A delivery robot's plastic nose comes in an upper and a lower shell. Inside each flank we need a part that ties the two together and lets the nose be screwed to the bulkhead behind it. That makes 80 a year.

Take the bulkhead's front face as x 0, the robot's centre plane as y 0 and the middle screw as z 0, in mm.

- M4 screws come through the bulkhead at y 185, z -90, 0 and 90, reaching 8 in.
- The shell's inside is at y 234, leaning inward 4° going forward. The seam is at z -92. The shell's back edge must stay 2 off the bulkhead, for a gasket.
- A screw head on a 9 mm washer stands 3 proud at y 225, z 54. Use it to locate the nose.
- On the right flank, a 26 mm socket must reach a nut whose axis crosses at x 22, z -106.
- Electronics begin at y 165; a ledge lies above z 142.
- The bulkhead has a lightening window from y 75 to 185, z 70 to 124.

Estimate 5 kg for the nose, with a shock factor of 3.

Printed PA12 suits this part: it has a drafted bonding face, blind holes and lugs, and no tool to pay for. The load is small, 5 × 9.81 × 3 / 6 = 25 N per screw.

The rib is 282 mm long and 11 thick, so it's bonded to both shells and reaches 49 mm below the seam. Its outer face follows the 4° lean and leaves 0.2 mm for glue. Its back rests on the bulkhead, which fixes the gasket's gap.

Three tapered lugs reach in to the screws. Each has a 5.6 mm hole, 9.5 deep, for a melted-in M4 insert 8 mm long. Common M4 inserts of this length want that size; a 5 mm hole would be 0.6 too tight.

With the window ending at y 185, the upper screw would have only half a hole in the bulkhead, because the window's edge runs through its centre, and its head would bear on one side alone. The bulkhead's designer is asked to end the window at y 175, on both flanks, before the bulkhead is cut; then the whole head and the whole lug have metal to bear on.

A 9.8 mm pocket with a countersunk mouth drops over the 9 mm washer and guides the nose into place. A 14 mm radius scallop clears the socket.

Pocket and scallop are repeated at the other end. Turned over, the same rib therefore fits the other flank.

The model, in CadQuery, doesn't include the bulkhead.

```python
"""Nose rib. Bonded inside a flank, across the seam.

Drawn for the left flank, with the bulkhead's front face at x 232 and the middle screw at z 0.
The constants give heights from the ground, where that screw is at 386.
"""

import math
import cadquery as cq

FRONT = 230
SIDE = 235  # outer face of the frame and tray
PROFILE = 20
POST_Y = SIDE - PROFILE / 2
SHEET = 2  # bulkhead, hatch and electronics plate
WALL_Y = SIDE + 3  # edge of nose, bulkhead, deck and rear wall, which frame a side wall
SHELL = 4
BOND = 0.2  # glue line
NOSE_BACK = FRONT + SHEET
FLANK_DRAFT = 4
NOSE_SCREW_Y, NOSE_SCREW_ZS = 185, (296, 386, 476)  # inboard of posts and struts, in a straight driver's reach
BULKHEAD_SCREW_ZS = (232, 440)  # the upper heads are the nose's pilots
RIB_L, RIB_T, RIB_Y = 282, 11, 216
KEY_X, KEY_Z = 254, 280
KEY_SPANNER_R = 14
SIDES = (-1, 1)


def sin(degrees):
    return math.sin(math.radians(degrees))


def cos(degrees):
    return math.cos(math.radians(degrees))


def tan(degrees):
    return math.tan(math.radians(degrees))


wall = WALL_Y - SHELL - BOND
plan = [(NOSE_BACK, RIB_Y), (NOSE_BACK + RIB_T, RIB_Y), (NOSE_BACK + RIB_T, wall - RIB_T * tan(FLANK_DRAFT)), (NOSE_BACK, wall)]
rib = (
    cq.Workplane("XY")
    .polyline(plan)
    .close()
    .extrude(RIB_L / 2, both=True)
    .edges("|Z and <Y and <X")
    .fillet(1)
    .edges("|Z and <Y and >X")
    .fillet(2)
)

screw_zs = [z - NOSE_SCREW_ZS[1] for z in NOSE_SCREW_ZS]
lug = (
    cq.Workplane("YZ", origin=(NOSE_BACK, 0, 0))
    .polyline([(RIB_Y + 3, -18), (RIB_Y + 3, 18), (NOSE_SCREW_Y - 10, 6), (NOSE_SCREW_Y - 10, -6)])
    .close()
    .extrude(RIB_T)
    .edges("|X and <Y")
    .fillet(4)
)
for z in screw_zs:
    rib = rib.union(lug.translate((0, 0, z)))

back = cq.Workplane("ZY", origin=(NOSE_BACK, 0, 0))
flank = cq.Workplane(
    cq.Plane(
        origin=(KEY_X, WALL_Y - (KEY_X - NOSE_BACK) * tan(FLANK_DRAFT), 0),
        xDir=(0, 0, 1),
        normal=(sin(FLANK_DRAFT), cos(FLANK_DRAFT), 0),
    )
)
result = (
    rib.copyWorkplane(back)
    .pushPoints([(z, NOSE_SCREW_Y) for z in screw_zs])
    .hole(2 * 2.8, RIB_T - 1.5)  # for a melted-in M4 insert
    .copyWorkplane(back)
    .pushPoints([(end * (BULKHEAD_SCREW_ZS[1] - NOSE_SCREW_ZS[1]), POST_Y) for end in SIDES])  # either way up
    .cskHole(2 * 4.9, 2 * 5.6, 90, 3.6)
    .copyWorkplane(flank)
    .pushPoints([(end * (KEY_Z - NOSE_SCREW_ZS[1]), 0) for end in SIDES])  # for a socket on the key switch's nut
    .hole(2 * KEY_SPANNER_R, 70)
)
```
